A robot's forearm is closed by two cover halves that meet in a plane through the arm's axis; this is the front one. Distances run down from the elbow axis. At the split the rear half is 64 mm wide at 14 mm and 35 mm wide at 264 mm, and its M3 screws come through 22 mm each side of the axis at 38.1 mm and 15.5 mm each side at 217.6 mm. Inside, an aluminium link has a block 25.4 mm wide from 33 to 40 mm, its face 12.7 mm ahead of the axis, with a locating hole 3.3 mm wide and 4 mm deep at 36.5 mm. A 22 mm wrist housing runs from 204 to 256 mm; its flange, 33 mm wide, lies from 206 to 210 mm, with screw heads below it down to 212.5 mm. The elbow folds by 110° toward this side, where the upper arm's cover is cut back on a line from 12 mm ahead and 30 mm above the axis to 28 mm ahead and 51 mm above. About 12 mm must stay between them. Guests touch it. Sixty a year.

This is a light, curved skin that must grip the link without showing a screw. I print it in PA12 powder, smooth it and paint it; at 60 a year that saves a mould, and inner ribs cost nothing extra.

The wall is 2 mm. Two ribs, the upper 10 mm and the lower 9.4 mm thick, sit at the screw heights and close round the link and the wrist housing with 0.1 mm of play. They hold M3 brass inserts facing the split, so all screws enter from behind. A 3 mm peg enters the link's hole and keeps the cover from sliding along the arm. At the full 10 mm, the lower rib would begin at 212.6 mm, only 0.1 mm below the flange's screw heads, but a print can be 0.3% out, which is 0.5 mm over the 176 mm from the peg. The rib could then foul the heads, so its top lies 0.6 mm lower, at 213.2 mm. The gap of 0.7 mm takes up the print's error and the peg's 0.15 mm of play. The rear half's rib lies just as close to the heads, so I ask its designer to lower it by the same 0.6 mm.

The top front is cut back on a slope, from 4 mm ahead of the axis at 14 mm down to 31 mm ahead at 56 mm. With the elbow fully bent, this slope lies parallel to the upper arm's cut, 12.8 mm away. That can still crush a guest's finger, for which ISO 13854 asks 25 mm: at its limit of 5 N m the elbow's servo presses there with roughly 90 to 160 N. Cutting this slope the missing 12.2 mm deeper would take away the peg's footing and break into the upper inserts' seats, so I leave it as it is. Instead I ask the controller's designer to stop the elbow at 85° instead of 110° before the arm meets guests, which leaves 25 mm between the covers. The slanting cut would leave a sharp lower edge, so it ends in a 0.5 mm round.

CAD program (CadQuery, mm):

```python
"""Forearm front."""

import math
import cadquery as cq

FORE_COVER = [(-264, 17.5, -17.5, 17.5, 2), (-190, 23.5, -23.5, 23.5, 2.3), (-130, 27.5, -27, 27, 2.3), (-60, 31.5, -30, 30, 2.3), (-14, 32, -30, 30, 2.3)]
COVER_WALL = 2
NOSE_R = 0.5  # a printed wall that is cut aslant ends in this round, and not in a feather edge
YOKE_W = 25.4
YOKE_BAR = 7
YOKES = {"Elbow": 26}  # reach from the axis to the crossbar
FORE_RIBS, RIB_T, COVER_PLAY = [(-38.1, 22), (-217.6, 15.5)], 10, 0.1
RIB_DROP = 0.6  # the lower rib's top lies this much lower, so that a print that comes out short stays clear of the wrist flange's screw heads
SCOOP = ((-4, -14), (-31, -56))
LINK_TOP = -YOKES["Elbow"] - YOKE_BAR
LINK_BLOCK = 7
LINK_WEB = (8, 15)
SPOOL_Z = -58
COVER_PEG = (3.3, 4)
HOUSING_D = 22
HOUSING_SPAN = (-256, -204)
INSERT_L = {3: 4, 4: 8, 5: 8}
FAR = 500


def both(size):
    return -size, size


def block(x=both(FAR), y=both(FAR), z=both(FAR)):
    (x0, x1), (y0, y1), (z0, z1) = sorted(x), sorted(y), sorted(z)
    return cq.Workplane("XY", origin=(x0, y0, z0)).box(x1 - x0, y1 - y0, z1 - z0, centered=False)


def blend(rows, z):
    """The row at any height, on curves that never overshoot the given ones."""
    def rate(j):
        return [(v - u) / (rows[j + 1][0] - rows[j][0]) for u, v in zip(rows[j][1:], rows[j + 1][1:])]

    def slope(j):
        return rate(min(j, len(rows) - 2)) if j in (0, len(rows) - 1) else [2 * p * q / (p + q) if p * q > 0 else 0 for p, q in zip(rate(j - 1), rate(j))]

    k = min(max(sum(row[0] <= z for row in rows) - 1, 0), len(rows) - 2)
    step = rows[k + 1][0] - rows[k][0]
    t = (z - rows[k][0]) / step
    return [(1 + 2 * t) * (1 - t) ** 2 * a + t * (1 - t) ** 2 * step * p + t * t * (3 - 2 * t) * b + t * t * (t - 1) * step * q
            for a, b, p, q in zip(rows[k][1:], rows[k + 1][1:], slope(k), slope(k + 1))]


def radius(u, v, a, b, n):
    return (abs(u / a) ** n + abs(v / b) ** n) ** (-1 / n)


def oval(rows):
    """The surface through rows, as a function of bearing and height; it is widest halfway from front to back."""
    def surface(turn, z):
        a, front, back, n = blend(rows, z)
        mid, b = (front + back) / 2, (back - front) / 2
        u, v = a * math.sin(turn), b * math.cos(turn)
        r = radius(u, v, a, b, n)
        return cq.Vector(u * r, mid + v * r, z)
    return surface


def skin(surface, z0, z1, wall=0.0, rows=24, around=40):
    """A solid lofted through even sections of a surface, or the room inside its wall."""
    fine = [z0 + (z1 - z0) * k / 200 for k in range(201)]
    run = [0]
    for a, b in zip(fine, fine[1:]):
        run.append(run[-1] + max((surface(t, b) - surface(t, a)).Length for t in (0, 1.6, 2, math.pi)))
    wires = []
    for k in range(rows):
        along = run[-1] * k / (rows - 1)
        i = min(sum(r <= along for r in run) - 1, 199)
        z, ring = fine[i] + (fine[i + 1] - fine[i]) * (along - run[i]) / (run[i + 1] - run[i]), []
        for t in (2 * math.pi * j / around for j in range(around)):
            outward = (surface(t, z + 0.2) - surface(t, z - 0.2)).cross(surface(t + 0.01, z) - surface(t - 0.01, z)).normalized()
            ring.append(surface(t, z) - outward * wall)
        if k in (0, rows - 1):
            level = sum(q.z for q in ring) / around
            ring = [cq.Vector(p.x, p.y, level) for p in ring]
        wires.append(cq.Wire.assembleEdges([cq.Edge.makeSpline(ring, periodic=True, parameters=list(range(around + 1)))]))
    return cq.Workplane(obj=cq.Solid.makeLoft(wires))


def limb(rows, wall=0.0, past=0, count=10):
    return skin(oval(rows), rows[0][0] - past, rows[-1][0] + past, wall, count, 24)


def insert_seats(m, points):
    seats = cq.Workplane("XZ").pushPoints(points)
    return seats.circle((m + 1) / 2).extrude(INSERT_L[m]).union(
        cq.Workplane("XZ").pushPoints(points).circle((m + 0.5) / 2).extrude(INSERT_L[m] + 2)
    )


def cover_half(rows, ribs, drop=0):
    """The front half of a limb's cover, with two ribs that close round the link: drop lowers the second rib's top."""
    room = limb(rows, COVER_WALL, 2)
    for (z, _), low in zip(ribs, (0, drop)):
        room = room.cut(block(z=(z - RIB_T / 2, z + RIB_T / 2 - low)))
    screws = [(x, z) for z, reach in ribs for x in both(reach)]
    return limb(rows).intersect(block(y=(-FAR, 0))).cut(room).cut(insert_seats(3, screws))


def make_forearm_front():
    cover = cover_half(FORE_COVER, FORE_RIBS, RIB_DROP)
    cover = cover.cut(block(both(YOKE_W / 2 + COVER_PLAY), (-YOKE_W / 2 - COVER_PLAY, LINK_WEB[1] + COVER_PLAY), (LINK_TOP, SPOOL_Z)))
    cover = cover.cut(
        cq.Workplane("XY", origin=(0, 0, HOUSING_SPAN[0]))
        .circle(HOUSING_D / 2 + COVER_PLAY)
        .extrude(HOUSING_SPAN[1] - HOUSING_SPAN[0])
    )
    cover = cover.cut(
        cq.Workplane("YZ")
        .polyline([SCOOP[0], (SCOOP[0][0], 0), (SCOOP[1][0], 0), SCOOP[1]])
        .close()
        .extrude(FAR, both=True)
    )
    # the inner edge of the scooped wall
    cover = (
        cover.edges()
        .filter(lambda e: SCOOP[1][1] <= e.positionAt(0.5).z <= FORE_RIBS[0][0] - RIB_T)
        .sort(lambda e: e.positionAt(0.5).z)[-1]
        .fillet(NOSE_R)
    )
    peg = (
        cq.Workplane("XZ", origin=(0, -YOKE_W / 2 - 1, LINK_TOP - LINK_BLOCK / 2))
        .circle((COVER_PEG[0] - 0.3) / 2)
        .extrude(-COVER_PEG[1])
    )
    return cover.union(peg)  # keys the cover on the link


result = make_forearm_front()
```
